- Closes the rear of a two-pole signal terminal, stops the wires and keeps the clamp springs in place.
- Datum: midway between the wire axes at the front face; x along the row, y toward the contact bars, z inward.
- Housing: rear face at z = 16, outline 12.3 × 18.8, centred at y = −4.95. Two chambers at 5.2 pitch, each about 4.5 × 15 at the rear, centred 0.3 to +x of their wires and at y = −5.85.
- Springs: 0.4 strip, outer bow radius 2.4 about y = −10.2, z = 6. The free leg leans 60° to the wire and may swing about 20° toward the fixed leg.
- Bars: end at z = 14.5. From each, a pin 0.6 thick and 1 wide leaves toward +y at z = 15–16, 2.1 to +x of the wire.
- Load: a wire pushed in by hand, 40 N.
- Joint: welded to the housing's rear face by ultrasound; the weld takes that load.
- Flame class V-0; 30,000 a year.

One moulding in PA6 V0 can close both chambers and carry everything that reaches into them. All of it points forward from a flat plate, so the tool needs no slides.

- **Plate:** 1.3 thick, with the housing's outline.
- **Plugs:** two, each 1.5 deep and about 4.4 × 14.9, with roughly 0.05 of play at the sides. They stop the bars and wires at z = 14.5, and lengthen the surface path between the poles.
- **Ribs:** one per spring, about 1.7 wide at the tip and thicker toward the plate for draft. Each reaches inside the hairpin to z = 4.7 and keeps 0.7 from the bow, which can then flex. Its flank stops the free leg near 20°, so that a screwdriver can't overbend it.
- **Pin slots:** 0.9 wide, cut through a corner of each plug and open toward +y and +x. The plate itself stays closed.
- **Weld ridge:** the plugs fit loosely, so only the weld holds the back against the 40 N, and a flat plate would give it nothing to melt. A pointed ridge 0.4 high and 0.5 wide therefore runs over the housing's outer walls (1.0 at the thinnest), with breaks at the corners and the pins. It is 42 long in all. Melted across its own width it gives 42 × 0.5 = 21 mm², on which 40 N is about 2 N/mm² on average; PA6 bears tens.

The part in build123d (millimetres):

```python
"""Alarm back."""

from math import cos, radians, sin, tan
from build123d import *

PANEL_T = 2
PLAY = 0.1
DRAFT = 0.6

class SMALL:
    """Clamp for wires to 1.5 mm2, stripped 8."""
    room, span, funnel, throat, bore = 4.2, 13.5, 8.4, 0.9, 2.4
    bar_t, bar_r, pins, pin_w = 0.6, 0.5, (-1,), 1
    spring_t, bow, swing = 0.4, 2.4, 19.5


class ALARM:
    """The terminal block that this back closes."""
    poles, pitch, width, above, below = 2, 5.2, 12, 4.3, 9.6
    proud, depth, mouth = 0.5, 16, (3.7, 3.7)
    release, release_y, clamp = (3.4, 2.3), 4, SMALL


FACE_T = 1.5
CELL_T = 1
BACK_T = 1.3
PLUG_H = 1.5
SLOPE = 60
BOW_ROOM = 0.7
RIDGE_W = 0.5
RIDGE_H = 0.4
CUT, KEEP = Mode.SUBTRACT, Mode.INTERSECT
UNDER = (Align.CENTER, Align.CENTER, Align.MAX)


def outline(corners):
    """A face from corners (u, v), or (u, v, radius) where they are rounded."""
    with BuildSketch() as sketch:
        Polygon(*[c[:2] for c in corners], align=None)
        for u, v, r in (c for c in corners if len(c) == 3):
            fillet(sketch.vertices().sort_by_distance((u, v))[0], r)
    return sketch.sketch


def hairpin(r, opening, fixed, free):
    """Corners of a bow about the origin: its fixed leg runs along v, and its free leg opens toward u."""
    a = radians(opening)
    return [(-r, fixed), (-r, -r / tan(a / 2), r), (r * cos(a) + free * sin(a), free * cos(a) - r * sin(a))]


def poles(block):
    return [(k - (block.poles - 1) / 2) * block.pitch for k in range(block.poles)]


def shoulder(block):
    """Where (z) a block widens behind the panel, on which it bears when a wire is pulled."""
    return block.proud + PANEL_T + PLAY


def cage(c):
    """A current bar's outer faces: the free edges of its flanges and its web (x), under the spring and over the wire (y)."""
    web = (c.room + c.bar_t) / 2
    return web - c.room + PLAY, web, c.throat - c.span - c.bar_t, c.throat + c.bar_t


def bow(block):
    """Centre (y, z) of a clamp spring's bow."""
    c = block.clamp
    return c.throat - c.span + c.bow, shoulder(block) + CELL_T + c.bow


def block_plan(block, grown=0):
    """A block's outline behind the panel."""
    low = cage(block.clamp)[2] - CELL_T
    with BuildSketch() as plan, Locations((0, (block.above + low) / 2)):
        RectangleRounded(block.width + 2 * grown, block.above - low + 2 * grown, 0.3 + grown)
    return plan.sketch


def pin_slots(block):
    """Where the bars' pins pass: through the back, or sideways out of the alarm block."""
    c = block.clamp
    size = (block.below, PLUG_H) if block is ALARM else (c.pin_w + 2 * PLAY, PLUG_H + BACK_T)
    with BuildPart() as slots:
        with Locations(*[(x + c.room / 2, y - c.pin_w / 2 - PLAY, block.depth - PLUG_H) for x in poles(block) for y in c.pins]):
            Box(c.bar_t + 0.5, *size, align=(Align.CENTER, Align.MIN, Align.MIN))
    return slots.part


def spring_ribs(block):
    """Each rib leaves its spring's bow room to flex; its back stops the leg at full swing."""
    c, (y, z) = block.clamp, bow(block)
    with BuildPart() as ribs:
        with BuildSketch(Plane.XY.offset(FACE_T)), Locations(*[(x, c.throat - c.bore) for x in poles(block)]):
            Rectangle(0.4 * c.room, c.span, align=(Align.CENTER, Align.MAX))
        extrude(amount=block.depth - PLUG_H - FACE_T, taper=-DRAFT)
        with BuildSketch(Plane.YZ), Locations(Location((y, z), DRAFT)):
            add(outline(hairpin(c.bow - c.spring_t - BOW_ROOM, SLOPE + DRAFT - c.swing + 2, block.depth, 2 * block.depth)))
        extrude(amount=block.width, both=True, mode=KEEP)
    return ribs.part


def weld_ridge(block, grown):
    """A pointed ridge that melts into the housing's outer walls; it is broken at the corners and the pins."""
    c, end = block.clamp, block.depth
    side, low, top = block.width / 2 + grown - CELL_T / 2, cage(c)[2] - grown - CELL_T / 2, (block.above + cage(c)[3]) / 2
    beside = Plane.XZ.offset(c.span / 2 - c.throat)
    runs = [(beside, -side, c.span / 2), (beside, side, c.span / 2), (Plane.YZ, low, block.width / 2 - CELL_T),
            *[(Plane.YZ.offset(x), top, 0.3 * c.room) for x in poles(block)]]
    with BuildPart() as ridge:
        for plane, u, half in runs:
            with BuildSketch(plane):
                add(outline([(u - RIDGE_W / 2, end), (u, end - RIDGE_H), (u + RIDGE_W / 2, end)]))
            extrude(amount=half, both=True)
    return ridge.part


block = ALARM

c, end = block.clamp, block.depth
grown = end * tan(radians(DRAFT))
with BuildPart() as back:
    with BuildSketch(Plane.XY.offset(end)):
        add(block_plan(block, grown))
    extrude(amount=BACK_T)
    with Locations(*[(x + c.bar_t / 2, c.throat - c.span / 2, end) for x in poles(block)]):
        Box(c.room + grown, c.span + 2 * c.bar_t + grown, PLUG_H, align=UNDER)
    add(spring_ribs(block))
    add(weld_ridge(block, grown))
    add(pin_slots(block), mode=CUT)

result = back.part
```
